Needed: the soft fingers of a small pneumatic gripper, 3,000 a year, worked by one air supply of -80 kPa, exhaust and up to 160 kPa.

- Grips parts 3 to 12 mm wide by their top 6 mm without scratching them. Each finger should press with 0.49 N.
- Parts reach 120 °C. Up to 5 grips a second, for a million grips.
- Fits by hand, without adhesive, on a metal spigot. Measured down from the spigot's shoulder: neck 9.4 mm in diameter to 5.2 mm, with a half-round rib of 10.4 mm at 2.6 mm; then a bead of 11.8 mm with a flat back, straight for 1.7 mm and tapering to 8.6 mm at 8.5 mm. Air comes through its 7.8 mm bore.
- Two slots in the bead, 4 mm wide with R1.2 corners, run from 5.9 mm to the end. They lie on the closing direction, which must not drift.
- Fittings pass level with the shoulder, so nothing may rise above it.
- Room: 36 mm down, 20 mm along the slotless direction.

Silicone stands the heat and does not scratch; I choose a high-tear grade of 60 Shore A. It is compression moulded between a front and a back half over a forked core, then stretched off through its 9.2 mm mouth.

One chamber works both fingers. Its floor is a 0.9 mm belly, thinner than the 1.2 mm walls, so it moves first. Vacuum lifts it, and two 5 mm gussets pull the fingers shut. Pressure spreads the gap, 11 mm and 7 mm between the ridges at the tips, for the widest parts. R0.9 corners in the chamber floor guard against tearing.

The tips are 12 mm wide and 2.4 mm thick, and grip with a ridge on their inside. The face above it stands 2 mm back and stays plain. The gussets start 9.3 mm up, clear of the part.

A 5 mm lip closes behind the bead, and the seat is 0.4 mm under the bead's diameter for a tight fit. Two moulded keys lie in the slots and hold the closing direction.

With plain tips, 11 mm apart, I estimate 0.5 N a finger on a 7 mm part but only 0.3 N at 3 mm, which falls short by 0.19 N. So each ridge is 2 mm thick, over the lowest 2 mm. It narrows the gap there to 7 mm, so that a 3 mm part bends the fingers no further than a 7 mm part would between plain tips and gets the 0.5 N; 160 kPa still opens the ridges to about 14 mm, enough for the widest parts. Force and life need testing, life at 160 kPa, where the rubber stretches furthest.

CAD program (build123d, mm):

```python
"""Beak: the fingertips stand on z = 0, the spigot's shoulder lies at z = 29.2, and the fingers close along x."""

import math
from build123d import *

BEAK_H = 29
GAP = 11
TIP_W = 12
TIP_T = 2.4
CORNER_R = 2
BEAK_ROWS = [  # height, size along x, size along y; the fingers taper straight from the crease at the second row
    (0, GAP + 2 * TIP_T, TIP_W), (14, 18, 14), (23, 18.2, 14.4), (BEAK_H, 18, 14.1)]
GRIP_H = 10
KNEE_R = 1.5
ROOT_LEAN = 11.5
RIDGE_T = 2  # a side: narrows the gap to 7 at the tips, for the force on parts 3 wide
RIDGE_H = 2
RIDGE_R = 0.5
CROWN_Z = 13.7
BELLY_R = 7
BELLY_Z = CROWN_Z + BELLY_R
BELLY_L = 9.1
BELLY_EDGE_R = 1.5
HORN_R = 0.9
GUSSET_W = 5
GUSSET_H = 6  # most of the rib lies within finger and belly
GUSSET_L = 8.5
GUSSET_FOOT_Z = 9.3
GUSSET_SLOPE = 45
GUSSET_EDGE_R = 0.8
GUSSET_BLEND_R = 1.5
ARCH_WALL = 0.9  # about 0.7 of the outer walls
CHAMBER_ROWS = [(13.2, 15.4, 11.6, 3.8), (21, 12.4, 12, 5.8)]
INNER_HORN_R = 1.8
CHAMBER_ROOF_R = 1
CHAMBER_EDGE_R = 0.9  # rounds the floor into the walls, and the branches fully at their ends
LIP_T = 5  # keeps the beak behind the bead at the pressure limit
MOUTH_D = 9.2
SEAT_GRIP = 0.2  # a side: the seat is moulded this much under the bead
SEAT_R = 0.3
MOUTH_CHAMFER = 0.4
KEY_W = 4  # two keys in the seat fill the bead's slots, and set the closing direction
KEY_R = 1.2  # their round tops lead them in
KEY_DROP = 0.7  # under the back of the bead, which stays a whole ring
BEAD_D = 11.8  # the spigot's bead; the air presses the lip on its back, a second seal
BEAD_L = 3.3
BEAD_LAND = 1.7
OVERRUN = 0.2  # by which a blank is deeper than the loft that trims it
ON_BASE = (Align.CENTER, Align.CENTER, Align.MIN)


def tan(degrees):
    return math.tan(math.radians(degrees))


def arch(wall, horn_r, depth):
    """Finger blanks with the belly between them, set in by wall from the beak's outer faces."""
    face_x = GAP / 2 + wall
    radius = BELLY_R - wall
    half = BELLY_L / 2 - wall * tan(45 / 2)
    end_radius = radius - (depth / 2 - half)
    with BuildPart() as blank:
        Box(2 * GAP, depth, BEAK_H, align=ON_BASE)
        # Parallel inner faces, and roots that lean in
        with BuildSketch(Plane.XZ) as slot:
            Polygon((0, 0), (face_x, 0), (face_x, GRIP_H),
                    (face_x - (BELLY_Z - GRIP_H) * tan(ROOT_LEAN), BELLY_Z), (0, BELLY_Z), align=None)
            fillet(slot.vertices().group_by(Axis.Y)[1], KNEE_R)
            mirror(about=Plane.YZ)
        extrude(amount=depth, both=True, mode=Mode.SUBTRACT)
        # Belly, bevelled at 45 degrees at both ends
        with BuildSketch(Plane.XY.offset(BELLY_Z)) as belly:
            Polygon((0, -depth / 2), (end_radius, -depth / 2), (radius, -half),
                    (radius, half), (end_radius, depth / 2), (0, depth / 2), align=None)
            fillet(belly.vertices().group_by(Axis.X)[-1], BELLY_EDGE_R)
        revolve(axis=Axis((0, 0, BELLY_Z), (0, 1, 0)))
        # Horns of the scallop, where the belly hinges on the roots
        horns = blank.edges().filter_by_position(Axis.Z, CROWN_Z, BELLY_Z).filter_by(lambda edge: 1 < abs(edge.center().X) < face_x)
        fillet(horns.filter_by(lambda edge: abs(edge.center().Y) < depth / 2 - 0.1), horn_r)
    return blank.part


def gussets():
    """The two ribs through which the belly pulls and pushes the fingers."""
    foot = Plane((GAP / 2, 0, GUSSET_FOOT_Z), x_dir=(0, -1, 0), z_dir=(-1, 0, tan(GUSSET_SLOPE)))
    with BuildPart() as ribs:
        with BuildSketch(foot.offset(-2 * GUSSET_EDGE_R)):
            RectangleRounded(GUSSET_W, GUSSET_H, GUSSET_EDGE_R, align=(Align.CENTER, Align.MIN))
        extrude(amount=GUSSET_L)
        mirror(about=Plane.YZ)
    return ribs.part


def beak_skin():
    """The beak's outside, as one solid."""
    # Tapering from the crease to the tips, and full at the socket
    with BuildPart() as envelope:
        for rows in (BEAK_ROWS[:2], BEAK_ROWS[1:]):
            for z, x, y in rows:
                with BuildSketch(Plane.XY.offset(z)):
                    RectangleRounded(x, y, CORNER_R)
            loft()
    with BuildPart() as skin:
        add(arch(0, HORN_R, max(y for z, x, y in BEAK_ROWS) + OVERRUN))
        add(gussets())
        fillet(skin.edges(Select.NEW), GUSSET_BLEND_R)
        # Grip ridges inside the tips, rooted in the fingers and rounded into their faces
        face_x, root_x = GAP / 2, GAP / 2 + TIP_T / 2
        with BuildSketch(Plane.XZ) as ridges:
            Polygon((face_x - RIDGE_T, 0), (root_x, 0), (root_x, 2 * RIDGE_H), (face_x, 2 * RIDGE_H),
                    (face_x, RIDGE_H), (face_x - RIDGE_T, RIDGE_H), align=None)
            fillet(ridges.vertices().group_by(Axis.Y)[1], RIDGE_R)
            mirror(about=Plane.YZ)
        extrude(amount=TIP_W, both=True)
        add(envelope.part, mode=Mode.INTERSECT)
    return skin.part


def key_outline(bead_back):
    """Section of the beak's keys and of the bead's slots, under the height of the bead's back."""
    with BuildSketch(Plane.YZ) as outline:
        with Locations((0, bead_back - KEY_DROP)):
            RectangleRounded(KEY_W, BEAD_L + KEY_R, KEY_R, align=(Align.CENTER, Align.MAX))
    return outline.sketch


def bead_seat():
    """The groove that takes the bead, less the two keys."""
    mouth, seat, lip = MOUTH_D / 2, BEAD_D / 2 - SEAT_GRIP, BEAK_H - LIP_T
    floor = lip - BEAD_LAND - (seat - mouth)
    with BuildPart() as groove:
        with BuildSketch(Plane.XZ) as profile:
            Polygon((0, floor), (mouth, floor), (seat, lip - BEAD_LAND), (seat, lip), (0, lip), align=None)
            fillet(profile.vertices().group_by(Axis.X)[-1], SEAT_R)
        revolve(axis=Axis.Z)
        extrude(key_outline(lip), amount=BEAD_D, both=True, mode=Mode.SUBTRACT)
    return groove.part


def beak_room():
    """The air chamber with a branch in each finger root, and the socket above it."""
    with BuildPart() as room:
        for z, x, y, r in CHAMBER_ROWS:
            with BuildSketch(Plane.XY.offset(z)):
                RectangleRounded(x, y, r)
        loft()
        fillet(room.edges().group_by(Axis.Z)[-1], CHAMBER_ROOF_R)
        add(arch(ARCH_WALL, INNER_HORN_R, CHAMBER_ROWS[-1][2] + OVERRUN), mode=Mode.INTERSECT)
        fillet(room.edges(Select.NEW) + room.edges().group_by(Axis.Z)[0], CHAMBER_EDGE_R)
        # Mouth with its lead-in, and the seat behind the lip
        mouth, roof = MOUTH_D / 2, CHAMBER_ROWS[-1][0]
        with BuildSketch(Plane.XZ):
            Polygon((0, roof), (mouth, roof), (mouth, BEAK_H - MOUTH_CHAMFER), (mouth + MOUTH_CHAMFER, BEAK_H), (0, BEAK_H), align=None)
        revolve(axis=Axis.Z)
        add(bead_seat())
    return room.part


# The socket has its moulded size and overlaps the spigot; fitting swells the walls round it by about 0.3
with BuildPart() as beak:
    add(beak_skin())
    add(beak_room(), mode=Mode.SUBTRACT)

result = beak.part
```
